This is the arm that joins a drive wheel and a front castor of a serving robot, so both stay on uneven floors. Each robot has a left and a mirrored right one, 4,000 pieces a year in all.

Datum: the arm's underside above the wheel's axle; x outboard, y rearward.
- Axle clamp, below: four M6 screws from below, 36 x 36 mm about the datum; pins of 4 mm at (0, ±20). The arm bears on the axle's flat, which lies along x and is 13 mm wide; the clamp's block stays 0.5 mm clear of the arm.
- Pivot block, below: M6 screws from above at (0, -63) and (0, -87); pins of 4 mm at (±15, -75).
- Castor, below: plate 66 x 66 mm centred at (30, -168); four M6 screws from below, 48 x 48 mm.
- Wheel: keep inside x = 40 for y between -85 and 85.
- Load: 200 N up from the wheel, at x = 70 and 75 mm from the pivot; double at sills.
- Wet floors.

Everything bolts to one level, so a flat plate does the job: 6 mm S235, laser-cut, tapped, zinc-plated and only then reamed for the pins, as zinc would close their holes. No bend can upset the wheel's alignment.

Under the wheel's load, bending is worst at the pivot line. There the plate is 53 mm wide less two pin holes, 45 mm in all. At double load, 400 N x 75 mm = 30 N·m over 270 mm³ gives 111 MPa. The wheel's offset adds 28 N·m of twist, about 52 MPa of shear. Together that is 143 MPa, against a yield of 235.

The axle clamp can do worse. Its screws pull across the gap, 11.4 mm beyond the edge of the axle's flat. At the usual 10 N·m each pulls about 8.3 kN, and the two on a side make 190 N·m over 318 mm³, or about 600 MPa: the plate would yield and bow until the gap shut. So these four screws are tightened to only 2.5 N·m, with threadlocker. That gives 2.1 kN each and 149 MPa, or about 180 MPa with the wheel's double load. The axle still sits tight: 8.3 kN over 53 mm resists 74 N·m of tilt, against the wheel's 28. The program below notes this torque limit, the threadlocker and the reaming after plating, for the drawing.

The arm stays 53 mm wide beside the wheel and widens outboard only from y = -100, past the tyre, to reach the castor's offset plate. The axle and castor screws enter from below into M6 threads in the plate, so they need no nuts. All holes go straight through, so the same piece turned over serves the other side.

CAD program (CadQuery, mm):

```python
"""Rocker. Origin: on its underside, over the wheel's axle. Drawn on the right; the left one is turned over."""

import cadquery as cq

CLEAR = {3: 3.4, 3.5: 3.8, 4: 4.5, 5: 5.5, 6: 6.6, 8: 9}  # clearance holes by screw size
DOWEL_D = 4  # drawing note: ream after zinc-plating
SIDES = (-1, 1)
CLAMP_PITCH = 36  # drawing note: tighten these M6 screws to 2.5 N m, with threadlocker; 10 N m would bend the plate
ROCKER_X = 120
ROCKER_T = 6
ROCKER_W = 54
ROCKER_NECK, ROCKER_TIP = -100, -198
PIVOT_Y = -75
PIVOT_SCREWS = (-12, 12)
PIVOT_DOWELS = [(-15, 0), (15, 0)]
AXLE_DOWELS = [(0, -20), (0, 20)]
CASTOR_PLATE = (66, 2.5)
CASTOR_PITCH = 48
FRONT_CASTOR = (150, -168)


def grid(at, pitch):
    return [(at[0] + i * pitch[0] / 2, at[1] + j * pitch[1] / 2) for i in SIDES for j in SIDES]


ROCKER_DOWELS = AXLE_DOWELS + [(x, y + PIVOT_Y) for x, y in PIVOT_DOWELS]
CASTOR_HOLES = grid((0, 0), (CASTOR_PITCH, CASTOR_PITCH))
CLAMP_HOLES = grid((0, 0), (CLAMP_PITCH, CLAMP_PITCH))

half, pad = (ROCKER_W - 1) / 2, CASTOR_PLATE[0] / 2 - 1
x, y = FRONT_CASTOR[0] - ROCKER_X, FRONT_CASTOR[1]
rocker = (
    cq.Workplane("XY")
    .polyline([(half, half), (-half, half), (-half, y + pad), (x - pad, ROCKER_TIP), (x + pad, ROCKER_TIP), (x + pad, y + pad), (half, ROCKER_NECK)])
    .close()
    .extrude(ROCKER_T)
    .edges("|Z")
    .fillet(6)
    .faces(">Z")
    .workplane(origin=(0, 0, 0))
    .pushPoints(CLAMP_HOLES + [(x + u, y + v) for u, v in CASTOR_HOLES])
    .hole(6)
    .pushPoints([(0, PIVOT_Y + v) for v in PIVOT_SCREWS])
    .hole(CLEAR[6])
    .pushPoints(ROCKER_DOWELS)
    .hole(DOWEL_D)
)

result = rocker
```
